One of two upright sides, 256 mm apart inside, of a welded pedestal that carries a robot's beam on top of a press. x runs along the beam from the foot's middle, z up from the press.

- Foot: top at z 39.5, x ±440.
- Deck between the sides: x −100 to 1,810, z 510.5 to 535.
- Under the deck: ribs 20 thick, 60 deep, centred at x 175, 305, 1,600, 1,730; bulkheads 200 deep at x 560–572 and 788–800.
- M16 bolt heads under the deck, 33 mm inside this side, at x 215, 265, 1,640, 1,690. A spanner must reach them.
- Outside: electrics box, x −160 to 480, z 230 to 510, 10 mm off the plate, on M6 screws at x −90 and 410, z 252 and 488; air filter on M6 at x 554 and 626, z 370.
- Plates close the pedestal's edge at the heel, and its lower edge from the foot to x 1,775. The end beyond stays open.
- Load in a quick stop: 25 kN down at x 1,665, shared by both sides, and 14 kN m of twist.
- 100 a year.

The load sits more than a metre beyond the foot, so this side is a tapering bracket. I cut it by laser from 12 mm S235 and weld it in. The M6 holes are drilled and tapped afterwards.

The lower edge rises from z 242 at x 550 to z 414 at x 1,775, because the bending moment falls toward the tip. At x 550 the plate is 293 mm deep. Each side carries 12.5 kN × 1,115 mm = 13.9 kN m there, on a section modulus of 12 × 293² / 6 = 172,000 mm³. That is 81 MPa, deck and closing plates not counted; the closed box takes the twist as shear. The inward corner there has a 45 mm radius to ease the stress.

Two windows of 110 × 65 mm, centred at x 240 and 1,665, let a spanner reach the bolt heads. Their ends line up with the rib faces. The electrics box covers the window at x 240, so the bolts there are tightened before it is hung, and it must come off to check them. The M6 threads go through the full 12 mm, so no nuts are needed inside the closed pedestal.

The model, in FreeCAD:

```python
"""Pedestal back."""

import math

import FreeCAD as App
import Part
from FreeCAD import Vector

BACK = Vector(0, 1, 0)


def pm(half, middle=0):
    return [middle - half, middle + half]


def around(centres, pattern):
    return [(x + dx, y + dy) for x, y in centres for dx, dy in pattern]


def pairs(xs, ys):
    return [(x, y) for x in xs for y in ys]


GRIND = 0.5
FOOT_T = 40 - GRIND
PEDESTAL_H = 535
PLATE_T = 12
HEEL, TOE, KNEE, TIP, CREST, NAPE = (-390, FOOT_T), (430, FOOT_T), (550, 242), (1775, 414), (1835, PEDESTAL_H), (-120, PEDESTAL_H)
WINDOWS_X, WINDOW_Z, WINDOW_L, WINDOW_H = (240, 1665), 485, 110, 65
BOX_AT = (160, 370)
BOX_SCREWS = pairs(pm(250), pm(118))
FILTER_AT = (590, 370)
FILTER_SCREWS = pairs(pm(36), [0])


def tap(points, m, depth):
    """A thread through a wall, drawn at its major diameter."""
    return [Part.makeCylinder(m / 2, depth, Vector(x, 0, z), BACK) for x, z in points]


def outline(points):
    """A closed outline in x, z; a third number rounds that corner."""
    corners = []
    for k, p in enumerate(points):
        here, before, after = (Vector(q[0], 0, q[1]) for q in (p, points[k - 1], points[(k + 1) % len(points)]))
        if len(p) < 3:
            corners.append((here, None, here))
            continue
        a, b = (before - here).normalize(), (after - here).normalize()
        half = a.getAngle(b) / 2
        run = p[2] / math.tan(half)
        crown = here + (a + b).normalize() * (p[2] / math.sin(half) - p[2])
        corners.append((here + a * run, crown, here + b * run))
    edges = []
    for (start, crown, end), following in zip(corners, corners[1:] + corners[:1]):
        if crown is not None:
            edges.append(Part.Arc(start, crown, end).toShape())
        edges.append(Part.LineSegment(end, following[0]).toShape())
    return Part.Face(Part.Wire(edges))


def window(x, z):
    dx, dz = WINDOW_L / 2, WINDOW_H / 2
    return outline([(x - dx, z - dz, 6), (x + dx, z - dz, 6), (x + dx, z + dz, 6), (x - dx, z + dz, 6)])


def make_pedestal_back():
    side = outline([HEEL, TOE, (*KNEE, 45), (*TIP, 45), CREST, NAPE])
    plate = side.extrude(BACK * PLATE_T)
    # spanner windows
    windows = [window(x, z).extrude(BACK * PLATE_T) for x, z in pairs(WINDOWS_X, [WINDOW_Z])]
    screws = tap(around([BOX_AT], BOX_SCREWS) + around([FILTER_AT], FILTER_SCREWS), 6, PLATE_T)
    return plate.cut(windows + screws)


result = make_pedestal_back()
Part.show(result)
```
